This body passes thrust from the balls of a ball screw nut to a machine slide. Datum: screw axis, mid-length.
- Screw 25 x 5, right hand; 3.175 mm balls on a 25.5 mm pitch circle, 45° contact, 4.75 loaded turns.
- Slide bore 45 H7; four M6 of class 10.9 on a 60 mm circle, 30° either side of horizontal; height limit 62 mm.
- One deflector per end, 8 mm high, base 12 mm from datum. Seen from its end, x runs from the screw axis through the point where the balls leave the helix, and y is 90° anticlockwise from x. Its plan has 2.5 mm corner radii centred at (6.3, 2.5), (15, 2.5) and (12.75, 13.5); an elbow reaches 3.8 mm deeper. Balls return at (12.75, 12.75) through 3.4 mm.
- Wiper rims 32.4 mm across, 2 mm thick, to be squeezed by a fifth; 3.9 mm lug, centred 16.25 mm from the screw axis, opposite the point where the balls leave the helix.
- End holders: four M2 each, on 40.6 mm (front) and 38 mm (rear) circles.
- M6 grease nipple.
- 40 kN static; 3 kN for 400 km.
- 5,000 a year. We cannot grind an internal helix.

The groove cannot be ground after hardening, so distortion decides the steel. I turn 31CrMoV9 bar, cut the helix on the lathe and nitride it, which avoids a quench after cutting.

The groove is a gothic arch of 1.68 mm radius. A 26 mm bore clears the screw by 0.5 mm a side and leaves tall shoulders for the contact. The deflectors' bases and height make the body 40 mm long. Their pockets open to the ends, so a cutter reaches them. The return hole leaves 2 mm of steel to the groove. The rear pocket leaves 1.4 mm to the barrel's surface, and the front pocket's deep corner leaves 1.1 mm to the grinding relief.

The barrel is 44.98 mm, with a grinding relief under the flange. The flange is 74 mm across to carry M6 washers, and flats at 55 mm meet the height limit. Recesses 1.6 mm deep squeeze the 2 mm wiper rims by 20%. The grease duct opens into an empty turn, ahead of the balls.

CAD program (CadQuery, mm):

```python
"""Nut body."""

import cadquery as cq
from math import cos, radians, sin, sqrt

LEAD = 5
BALL_D, PITCH_D = 3.175, 25.5
TURNS = 4.75
ARCH_R, CONTACT_ANGLE, BALL_PLAY = 0.53 * BALL_D, 45, 0.01  # gothic arch; graded balls set the play
ARCH_SHIFT = ARCH_R - BALL_D / 2 - BALL_PLAY
ARCH_X = PITCH_D / 2 - ARCH_SHIFT * cos(radians(CONTACT_ANGLE))
ARCH_Z = ARCH_SHIFT * sin(radians(CONTACT_ANGLE))
BODY_L = 40
BARREL_D = 45 - 0.02  # ISO 286 g6, for a housing bore 45 H7
FLANGE_D, FLANGE_T, FLATS = 74, 10, 55  # a four-hole flange, larger than that of DIN 69051
PAD_D, PAD_H, PAD_EDGE, CORNER_R = 47.5, 1, 0.3, 3
BOLT_HOLE_D, BOLT_SINK_D = 6.6, 8  # ISO 273 clearance for M6
BOLT_CIRCLE, BOLT_ANGLE = 60, 30
EDGE = 0.5
BORE_D, MOUTH_D = 26, 29.4  # the groove's shoulders carry the balls' whole contact at the static rating
RECESS_D, RECESS_H, NOTCH_D = 32.5, 1.6, 4  # the recess centres a wiper, its notch clocks it to the helix
RELIEF_D, RELIEF_W, RELIEF_R = 44.2, 3, 0.6  # grinding relief
PORT_THREAD, PORT_DEPTH, PORT_CORE_D, PORT_CORE_DEPTH, DUCT_D = 6, 7, 5, 10, 2.5  # M6 grease port
END_Z = BODY_L / 2
RECESS_Z, NOTCH_AT = END_Z - RECESS_H, (0, -RECESS_D / 2)
FACE_Z = END_Z - PAD_H
SEAT_Z = FACE_Z - FLANGE_T
PORT_Z = FACE_Z - FLANGE_T / 2
DUCT_Z = PORT_Z + 1  # opens into the empty turn ahead of the balls
CHANNEL_D, BEND_R, TROUGH_START = 3.4, 3.8, 2.2
EASE_R, WHEEL_D = 1.85, 16  # steel and plastic are eased alike where they meet, the raceway's ends by a formed wheel
POCKET_R = 2.5
WELL_R = 2.4
POCKET = [(6.3, POCKET_R), (15, POCKET_R), (PITCH_D / 2, 13.5)]  # centres of its corners; the last is sunk as a well
PICK_UP_Z, PICK_UP_ANGLE = 12, 90
HELIX_Z = TURNS * LEAD / 2 - PICK_UP_Z  # the helix ends a little low, as the screw's groove goes on rising beside the level channel
RETURN_AT, WHEEL_AT = (PITCH_D / 2, PITCH_D / 2), (PITCH_D / 2 + EASE_R - WHEEL_D / 2, 0, HELIX_Z)
PICK_UP = cq.Location((0, 0, PICK_UP_Z), (0, 0, 1), PICK_UP_ANGLE)
ENDS = [cq.Location(), cq.Location((0, 0, 0), (-1, 1, 0), 180)]  # turned end for end, helix and return hole fall on themselves
HOLDER_CLOCK = -14
FRONT_CIRCLE = 40.6
REAR_CIRCLE = 38
FIX_THREAD = 2
FIX_DEPTH = 5.8
FIX_CORE_D = 1.6
FIX_CORE_DEPTH = 7.2
SCREWS = 4


def polar(r, angle):
    return r * cos(radians(angle)), r * sin(radians(angle))


BOLTS = [polar(BOLT_CIRCLE / 2, side + a) for side in (0, 180) for a in (-BOLT_ANGLE, BOLT_ANGLE)]
FRONT_SCREWS = [polar(FRONT_CIRCLE / 2, HOLDER_CLOCK + a) for a in range(0, 360, 360 // SCREWS)]
REAR_SCREWS = [polar(REAR_CIRCLE / 2, HOLDER_CLOCK + a) for a in range(0, 360, 360 // SCREWS)]


def one_turn():
    """The gothic arch, drawn as (radius, z), swept through one lead from the pick-up."""
    tip = ARCH_X + sqrt(ARCH_R**2 - ARCH_Z**2)
    top = sqrt(ARCH_R**2 - (PITCH_D / 2 - ARCH_X) ** 2) - ARCH_Z
    dx, dz = polar(ARCH_R, CONTACT_ANGLE)
    return (
        cq.Workplane("XZ")
        .moveTo(PITCH_D / 2, -top)
        .threePointArc((ARCH_X + dx, ARCH_Z - dz), (tip, 0))
        .threePointArc((ARCH_X + dx, dz - ARCH_Z), (PITCH_D / 2, top))
        .close()
        .sweep(cq.Wire.makeHelix(LEAD, LEAD, PITCH_D / 2), isFrenet=True)
        .translate((0, 0, HELIX_Z))
        .val()
    )


def return_path(start=0):
    """The balls' centre line, from the pick-up to the top of the return hole."""
    x, y = RETURN_AT
    return (
        cq.Workplane("YZ", origin=(x, 0, 0))
        .moveTo(start, 0)
        .lineTo(y - BEND_R, 0)
        .tangentArcPoint((y, -BEND_R), relative=False)
        .wire()
        .val()
    )


def return_seat():
    """What is milled and drilled at one end: the deflector's pocket and well, the inner half of the channel, and the hole."""
    r = CHANNEL_D / 2
    # A keystone: its walls keep the deflector from falling onto the screw.
    pocket = cq.Workplane("XY").polyline(POCKET).close().offset2D(POCKET_R).extrude(END_Z)
    well = cq.Workplane("XY").pushPoints([POCKET[-1]]).circle(WELL_R).extrude(-BEND_R)
    trough = (
        cq.Workplane("XZ", origin=(PITCH_D / 2, TROUGH_START, 0))
        .moveTo(-r, r)
        .lineTo(-r, 0)
        .threePointArc((0, -r), (r, 0))
        .lineTo(r, r)
        .close()
        .sweep(return_path(TROUGH_START))
    )
    trough_end = cq.Workplane(
        cq.Plane(origin=(PITCH_D / 2, TROUGH_START, 0), xDir=(0, 0, 1), normal=(0, -1, 0))
    ).sphere(r)
    hole_top = cq.Workplane("XY", origin=(*RETURN_AT, -BEND_R))
    ease = hole_top.sphere(EASE_R)
    hole = cq.Workplane("XY", origin=(*RETURN_AT, -BEND_R)).circle(r).extrude(-PICK_UP_Z)
    return pocket.union(well).union(trough).union(trough_end).union(ease).union(hole).val()


groove, seat = one_turn(), return_seat()
wheel = (
    cq.Workplane("XZ", origin=WHEEL_AT)
    .moveTo(EASE_R - WHEEL_D / 2, 0)
    .circle(EASE_R)
    .revolve(360, (0, 0, 0), (0, 1, 0))
    .val()
)

flat_x = sqrt((FLANGE_D / 2) ** 2 - (FLATS / 2) ** 2)
flange = (
    cq.Workplane("XY", origin=(0, 0, SEAT_Z))
    .moveTo(-flat_x, -FLATS / 2)
    .lineTo(flat_x, -FLATS / 2)
    .threePointArc((FLANGE_D / 2, 0), (flat_x, FLATS / 2))
    .lineTo(-flat_x, FLATS / 2)
    .threePointArc((-FLANGE_D / 2, 0), (-flat_x, -FLATS / 2))
    .close()
    .extrude(FLANGE_T)
    .edges("|Z")
    .fillet(CORNER_R)
    .faces("|Z")
    .edges()
    .chamfer(EDGE)
)
turned = (  # barrel, relief and pad
    cq.Workplane("XZ")
    .moveTo(0, -END_Z)
    .lineTo(BARREL_D / 2 - EDGE, -END_Z)
    .lineTo(BARREL_D / 2, EDGE - END_Z)
    .lineTo(BARREL_D / 2, SEAT_Z - RELIEF_W)
    .lineTo(RELIEF_D / 2, SEAT_Z - RELIEF_W / 2)
    .lineTo(RELIEF_D / 2, SEAT_Z - RELIEF_R)
    .tangentArcPoint((RELIEF_D / 2 + RELIEF_R, SEAT_Z), relative=False)
    .lineTo(PAD_D / 2, SEAT_Z)
    .lineTo(PAD_D / 2, END_Z - PAD_EDGE)
    .lineTo(PAD_D / 2 - PAD_EDGE, END_Z)
    .lineTo(0, END_Z)
    .close()
    .revolve(360, (0, 0, 0), (0, 1, 0))
)
body = flange.union(turned)

for end, screws in zip(ENDS, (FRONT_SCREWS, REAR_SCREWS)):
    recess_floor = cq.Workplane(cq.Plane(end * cq.Location((0, 0, RECESS_Z))))
    end_face = cq.Workplane(cq.Plane(end * cq.Location((0, 0, END_Z))))
    body = (
        body.copyWorkplane(recess_floor)
        .pushPoints([(0, 0)])
        .cskHole(BORE_D, MOUTH_D, 90, BODY_L)
        .copyWorkplane(end_face)
        .pushPoints([(0, 0)])
        .hole(RECESS_D, RECESS_H)
        .pushPoints([NOTCH_AT])
        .hole(NOTCH_D, RECESS_H)
        .pushPoints(screws)
        .cboreHole(FIX_CORE_D, FIX_THREAD, FIX_DEPTH, FIX_CORE_DEPTH)
    )

for z, normal in ((FACE_Z, (0, 0, 1)), (SEAT_Z, (0, 0, -1))):
    side = cq.Workplane(cq.Plane(origin=(0, 0, z), xDir=(1, 0, 0), normal=normal))
    body = body.copyWorkplane(side).pushPoints(BOLTS).cskHole(BOLT_HOLE_D, BOLT_SINK_D, 90, FLANGE_T)

for turn in range(1 - BODY_L // LEAD, 2):
    body = body.cut(cq.Workplane(obj=groove.moved(PICK_UP * cq.Location((0, 0, turn * LEAD)))))

for end in ENDS:
    body = body.cut(cq.Workplane(obj=wheel.moved(end * PICK_UP)))  # lead-in
    body = body.cut(cq.Workplane(obj=seat.moved(end * PICK_UP)))

body = (
    body.copyWorkplane(cq.Workplane("YZ", origin=(FLANGE_D / 2, 0, PORT_Z)))
    .pushPoints([(0, 0)])
    .cboreHole(PORT_CORE_D, PORT_THREAD, PORT_DEPTH, PORT_CORE_DEPTH)
    .copyWorkplane(cq.Workplane("YZ", origin=(FLANGE_D / 2, 0, DUCT_Z)))
    .pushPoints([(0, 0)])
    .hole(DUCT_D, FLANGE_D / 2)
)

result = body
```
